A slide-in battery needs a guide along one side, and beside it a holder for the fixed half of its connector. Heights count from the floor, y outward from the battery's side, x rearward from the box's middle.
- Battery foot: stands out 5 mm, from height 3 to 7. It enters from the rear.
- Connector: 27 mm high, 13 wide, 26 long, centred at y = 7 and height 40.2. Its mouth faces rearward at x = 68. M3 threads in its outer side lie at x = 48 and 62, at mid-height.
- Floor screws: M3 from below at y = 10, x = -55, 0 and 55.
- Box wall at y = 26.5.
- Load: half of a 4.45 kg battery at 2 g, some 44 N. The battery must not lift out.
- 100 a year.

Foot and connector must keep their places to each other, or the battery's plug will miss. One piece does that better than two. With its channel and tower it would need much milling, and 100 a year do not pay for a mould, so it is printed in PA12 powder, which also slides well.

The channel runs 140 mm. Its base is 3 mm thick, and it leaves 0.5 mm beside and above the foot. A 3 mm lip over the foot holds the battery down. The last 8 mm flare by 2 mm at the side, to catch the foot.

The tower has a ledge at height 26.7, on which the connector rests, and a 5 mm wall behind it for the two M3 screws. That wall ends at y = 18.5, leaving 8 mm to the box for screw heads. Three blind 4 mm holes take threaded inserts.

CAD program (FreeCAD, mm):

```python
"""Dock runner. It stands on z = 0, with x as in the brief; the battery's side lies at y = -90, and outward is -y.
BOX_Z, BOX_FLOOR and DOCK_Z count from the ground under the aircraft."""

import FreeCAD as App
import Part
from FreeCAD import Vector

CLEAR = {2.5: 2.9, 3: 3.4, 4: 4.5, 5: 5.5}
PRINT_PLAY = 0.5
Y, Z = Vector(0, 1, 0), Vector(0, 0, 1)
SIDES = (1, -1)
BOX_Z = 92
FLOOR_T = 2.28
BOX_FLOOR = BOX_Z + FLOOR_T
RUNNER_X, RUNNER_BASE, RUNNER_IN, RUNNER_WALL, RUNNER_LIP, RUNNER_SCREWS = 70, 3, 10, 9, 3, (-55, 0, 55)
PACK_Y = (-90, 98)
PACK_FOOT = (5, 4)
CONNECTOR = (27, 13, 26)
DOCK_X, DOCK_Y, DOCK_Z, DOCK_WALL = 42, -97, 134.5, 5


def block(x, y, z):
    """A box between two values on each axis."""
    size = [abs(span[1] - span[0]) for span in (x, y, z)]
    return Part.makeBox(*size, Vector(min(x), min(y), min(z)))


PACK_EAR = ((DOCK_Y - CONNECTOR[1] / 2, PACK_Y[0]), (DOCK_Z - CONNECTOR[0] / 2, DOCK_Z + CONNECTOR[0] / 2))
RUNNER_OUT = PACK_FOOT[0] + PRINT_PLAY + RUNNER_WALL
RUNNER_SPOTS = {s: [(x, PACK_Y[s > 0] + s * (RUNNER_OUT - RUNNER_WALL / 2)) for x in RUNNER_SCREWS] for s in SIDES}


def runner(side):
    """A channel for one of the pack's feet, flared at its mouth. It stands on z = 0."""
    def across_pack(*outward):
        return tuple(PACK_Y[side > 0] + side * u for u in outward)

    wall, roof, mouth, flare = PACK_FOOT[0] + PRINT_PLAY, RUNNER_BASE + PACK_FOOT[1] + PRINT_PLAY, RUNNER_X - 8, 2
    base = block((-RUNNER_X, RUNNER_X), across_pack(-RUNNER_IN, RUNNER_OUT), (0, RUNNER_BASE))
    rail = block((-RUNNER_X, RUNNER_X), across_pack(PRINT_PLAY, RUNNER_OUT), (RUNNER_BASE, roof + RUNNER_LIP))
    channel = block((-RUNNER_X, RUNNER_X), across_pack(0, wall), (RUNNER_BASE, roof))
    profiles = []
    for x, grow in ((mouth, 0), (RUNNER_X, flare)):
        inner, outer = across_pack(-RUNNER_IN, wall + grow)
        low, high = RUNNER_BASE - grow, roof + grow / 2
        profiles.append(Part.makePolygon([
            Vector(x, inner, low),
            Vector(x, outer, low),
            Vector(x, outer, high),
            Vector(x, inner, high),
            Vector(x, inner, low),
        ]))
    part = base.fuse(rail).removeSplitter()
    part = part.cut(channel).cut(Part.makeLoft(profiles, True))
    for x, y in RUNNER_SPOTS[side]:
        part = part.cut(Part.makeCylinder(4 / 2, 8, Vector(x, y, 0), Z))
    return part.removeSplitter()


DOCK_BACK, DOCK_SPOTS = DOCK_Y - CONNECTOR[1] / 2, [(DOCK_X + CONNECTOR[2] / 2 + s * 7, DOCK_Z) for s in SIDES]

along, foot, top = (DOCK_X, DOCK_X + CONNECTOR[2]), PACK_Y[0] - RUNNER_OUT, RUNNER_BASE + PACK_FOOT[1] + PRINT_PLAY + RUNNER_LIP
seat, head = (z - BOX_FLOOR for z in PACK_EAR[1])
part = runner(-1).multiFuse([
    block(along, (DOCK_BACK - DOCK_WALL, foot), (0, top)),
    block(along, (DOCK_BACK - DOCK_WALL, DOCK_Y), (top, seat)),
    block(along, (DOCK_BACK - DOCK_WALL, DOCK_BACK), (seat, head)),
]).removeSplitter()
for x, z in DOCK_SPOTS:
    part = part.cut(Part.makeCylinder(CLEAR[3] / 2, DOCK_WALL, Vector(x, DOCK_BACK, z - BOX_FLOOR), -Y))

result = part
Part.show(result)
```
